- Removable front of a medical cart. Through it the remote doctor sees the patient, and the two hear each other.
- Datum: floor height z, cart's middle x = 0; depth is counted inward from the outer ends of the fixing spacers.
- Spacers: M4 threads at x = ±107, z = 380 and 600. They stand on two steel posts, which reach up to z = 822.
- Steel top plate on these posts: z = 822 to 835, 266 mm wide with 24 mm corner radii, its front edge 15 mm behind the spacers' ends.
- Camera: 96 by 25 mm, centred at z = 872, its front 18 mm behind the spacers' ends. It looks through a tinted window 2 mm thick.
- Loudspeaker: 66 mm across and 22 mm deep, at z = 765. Microphone: 11 mm across, at x = 45 on the same height. Both are glued on from behind.
- The surrounding cover can be cut out to suit, up to 260 mm wide, from z = 290 to 960.
- Wiped daily, knocked by beds and shoes.
- 120 needed each year.

I form the panel from 3 mm ABS sheet, like a shallow tray: 248 mm wide, 650 mm high, with a rim 20 mm deep that reaches into the cover's opening. The rim has 4° of draft and the corners a 52 mm radius, so the sheet comes off the mould cleanly. The rim's edge passes the top plate's rounded corners with only 1 mm to spare, so it must not be trimmed any deeper.

The spacers fall on a 36 mm border. Inside it the field is sunk by 10 mm, with sloping sides. This brings the window to 6 mm from the camera, where a flat panel would leave 16 mm and need a larger opening for the same view. The step also stiffens the large flat area.

Everything else is cut on the router: an oval window opening of 118 by 38 mm, wider than the camera, and 113 holes of 3 mm on a 9 mm pitch for the sound. One of these lies exactly over the microphone, so it needs no opening of its own. The screw holes have 0.5 mm of extra play for the formed sheet's scatter.

Against knocks from beds, the border has a third pair of 5 mm screw holes at x = ±107, z = 800. With only the two lower pairs, the panel would run on for 350 mm above its upper spacers. With a section of about 19,000 mm⁴ and 2,200 N/mm² for ABS, a push of about 4.5 N on the window would then bend the rim back by 1.1 mm, onto the top plate's corners. This would stop the window short of the camera, but a harder knock would land on the rim's 3 mm edge and force it outward. With the third pair it takes about 200 N on the window to bring the rim onto the plate; a knock beyond that still lands on the rim's edge.

I ask the posts' designer for the two spacers behind these holes: M4 threads at x = ±107, z = 800, with their outer ends level with the others. The posts reach 22 mm higher, so there is room for them.

CAD program (FreeCAD, mm):

```python
"""Front panel. x runs across the cart, y is the height above the floor, and z points out of the cart's front; z = 0 is the border's outer face, 3 mm in front of the spacers' ends."""

import FreeCAD as App
import Part
from FreeCAD import Vector
import math

CLEAR = {2: 2.4, 2.5: 2.9, 3: 3.4, 4: 4.5, 5: 5.5, 6: 6.6, 8: 9, 10: 11, 12: 13.5}


def holes(diameter, spots, z0, z1):
    """Cylinders along z from z0 to z1, to cut as holes."""
    return [Part.makeCylinder(diameter / 2, abs(z1 - z0), Vector(p[0], p[1], min(z0, z1))) for p in spots]


POST_X = 107
SHELL_WALL = 3
PANEL_SCREW_ZS = (380, 600, 800)  # the top pair keeps the rim off the top plate
PANEL_HALF, PANEL_TOP, PANEL_BOTTOM, PANEL_R, PANEL_DEPTH = 124, 950, 300, 52, 20
PANEL_BORDER, PANEL_RECESS = 36, 10
WINDOW_Z = 872
WINDOW = (118, 38)
GRILLE_Z, GRILLE_PITCH, GRILLE_HOLE = 765, 9, 3


def panel_outline(grow=0, z=0):
    x, r = PANEL_HALF + grow, PANEL_R + grow
    bottom, top = PANEL_BOTTOM - grow, PANEL_TOP + grow
    up = Vector(0, 0, 1)
    return Part.Wire([
        Part.makeLine(Vector(x, bottom + r, z), Vector(x, top - r, z)),
        Part.makeCircle(r, Vector(x - r, top - r, z), up, 0, 90),
        Part.makeLine(Vector(x - r, top, z), Vector(-x + r, top, z)),
        Part.makeCircle(r, Vector(-x + r, top - r, z), up, 90, 180),
        Part.makeLine(Vector(-x, top - r, z), Vector(-x, bottom + r, z)),
        Part.makeCircle(r, Vector(-x + r, bottom + r, z), up, 180, 270),
        Part.makeLine(Vector(-x + r, bottom, z), Vector(x - r, bottom, z)),
        Part.makeCircle(r, Vector(x - r, bottom + r, z), up, 270, 360),
    ])


def tapered(grow, z0, z1, taper):
    """The panel's outline drawn from z0 to z1, narrowing by the taper angle."""
    shrink = abs(z1 - z0) * math.tan(math.radians(taper))
    return Part.makeLoft([panel_outline(grow, z0), panel_outline(grow - shrink, z1)], True, True)


def level_face(shape, z):
    """The flat face at height z."""
    return next(f for f in shape.Faces if all(abs(v.Z - z) < 1e-4 for v in f.Vertexes))


def panel_body(inset=0):
    """The front panel as a solid behind z = 0: a border round a sunk field."""
    slope = 35
    body = tapered(-inset, -PANEL_DEPTH, -inset, 4)
    body = body.makeFillet(9 - inset, level_face(body, -inset).Edges)
    field = -PANEL_BORDER + inset * math.tan(math.radians(45 - slope / 2))
    floor = -inset - PANEL_RECESS
    body = body.cut(tapered(field, -inset, floor, slope)).Solids[0]
    rim = min(level_face(body, -inset).Wires, key=lambda w: w.BoundBox.DiagonalLength)
    body = body.makeFillet(7 - inset, rim.Edges)
    return body.makeFillet(4 + inset, level_face(body, floor).Edges)


def grille():
    return [((i + k % 2 / 2) * GRILLE_PITCH, GRILLE_Z + k * GRILLE_PITCH) for k in range(-4, 5) for i in range(-6, 7 - k % 2)]


def panel_screws():
    return [(x, z) for x in (-POST_X, POST_X) for z in PANEL_SCREW_ZS]


def window():
    """The slot for the window, through the panel's depth."""
    r = WINDOW[1] / 2
    x = WINDOW[0] / 2 - r
    up = Vector(0, 0, 1)
    outline = Part.Wire([
        Part.makeLine(Vector(-x, WINDOW_Z - r, 0), Vector(x, WINDOW_Z - r, 0)),
        Part.makeCircle(r, Vector(x, WINDOW_Z, 0), up, -90, 90),
        Part.makeLine(Vector(x, WINDOW_Z + r, 0), Vector(-x, WINDOW_Z + r, 0)),
        Part.makeCircle(r, Vector(-x, WINDOW_Z, 0), up, 90, 270),
    ])
    return Part.Face(outline).extrude(Vector(0, 0, -PANEL_DEPTH))


part = panel_body().cut(panel_body(SHELL_WALL))
part = part.cut(window())
part = part.cut(holes(GRILLE_HOLE, grille(), -PANEL_DEPTH, 0))
part = part.cut(holes(CLEAR[4] + 0.5, panel_screws(), -PANEL_DEPTH, 0))

result = part
Part.show(result)
```
